A ring light for a microscope is open underneath and needs a clear closure below its LEDs. The housing is aluminium and has a rebate 2 mm deep, with a ledge about 1 mm wide, where the closure is cemented.

With the ring's axis as datum, the rebate is bounded by a circle of 45.8 mm radius, joined to a straight tail 57.6 mm wide that ends 95.8 mm from the axis. The tail's end corners have a 3.3 mm radius, and it runs into the circle with 21.2 mm radii. Inside, a round wall of 68.3 mm diameter leaves the middle open for the view.

Screw heads come down to 0.1 mm above the ledge, so nothing may rise past it. Users knock specimens against the closure and wipe it with 70% ethanol. Room temperature varies from 10 to 40 C. 2,500 a year.

Knocks rule out glass, and ethanol tends to craze acrylic, so I take clear polycarbonate. A 2 mm sheet fills the rebate flush and stays clear of the screw heads.

The outline follows the rebate 0.35 mm inside it: 45.45 mm radius, a tail 56.9 mm wide ending at 95.45 mm, and a 69 mm hole. The gap has work to do. Polycarbonate grows about 42 millionths per degree more than aluminium, so over the 141 mm length and 30 degrees it moves 0.18 mm against the housing. About 0.6 mm of the ledge is left for cement, which is narrow but runs all the way round both edges.

The part is flat with one hole, so a steel-rule die cuts it from sheet in one stroke. Such a die is cheap enough for 2,500 a year, and polycarbonate is tough enough not to crack under it.

The part in FreeCAD (millimetres):

```python
"""Ring window."""

import math

import FreeCAD as App
import Part
from FreeCAD import Vector

RING_R = 47
RING_BORE = 66.1
TAIL_HALF = 30
TAIL_Y = 97


def ring_plan(inset, bore):
    ring_r = RING_R - inset
    half = TAIL_HALF - inset
    top = TAIL_Y - inset
    corner_r = 4.5 - inset
    neck_r = 20 + inset

    # Neck fillet centre: tangent to the ring and to the side of the tail
    cx = half + neck_r
    cy = math.sqrt((ring_r + neck_r) ** 2 - cx ** 2)
    angle = math.atan2(cy, cx)
    ring_x = ring_r * math.cos(angle)
    ring_y = ring_r * math.sin(angle)
    neck_x = cx - neck_r * math.cos(angle / 2)
    neck_y = cy - neck_r * math.sin(angle / 2)

    # Middle of the tail's corner arcs
    bulge = corner_r * (1 - math.sqrt(0.5))

    edges = [
        Part.Arc(Vector(ring_x, ring_y, 0), Vector(neck_x, neck_y, 0), Vector(half, cy, 0)),
        Part.LineSegment(Vector(half, cy, 0), Vector(half, top - corner_r, 0)),
        Part.Arc(
            Vector(half, top - corner_r, 0),
            Vector(half - bulge, top - bulge, 0),
            Vector(half - corner_r, top, 0),
        ),
        Part.LineSegment(Vector(half - corner_r, top, 0), Vector(corner_r - half, top, 0)),
        Part.Arc(
            Vector(corner_r - half, top, 0),
            Vector(bulge - half, top - bulge, 0),
            Vector(-half, top - corner_r, 0),
        ),
        Part.LineSegment(Vector(-half, top - corner_r, 0), Vector(-half, cy, 0)),
        Part.Arc(Vector(-half, cy, 0), Vector(-neck_x, neck_y, 0), Vector(-ring_x, ring_y, 0)),
        Part.Arc(Vector(-ring_x, ring_y, 0), Vector(0, -ring_r, 0), Vector(ring_x, ring_y, 0)),
    ]
    plan = Part.Face(Part.Wire([e.toShape() for e in edges]))
    if bore:
        circle = Part.Circle(Vector(0, 0, 0), Vector(0, 0, 1), bore / 2)
        plan = plan.cut(Part.Face(Part.Wire(circle.toShape()))).Faces[0]
    return plan


window = ring_plan(1.55, RING_BORE + 2.9).extrude(Vector(0, 0, 2))

result = window
Part.show(result)
```
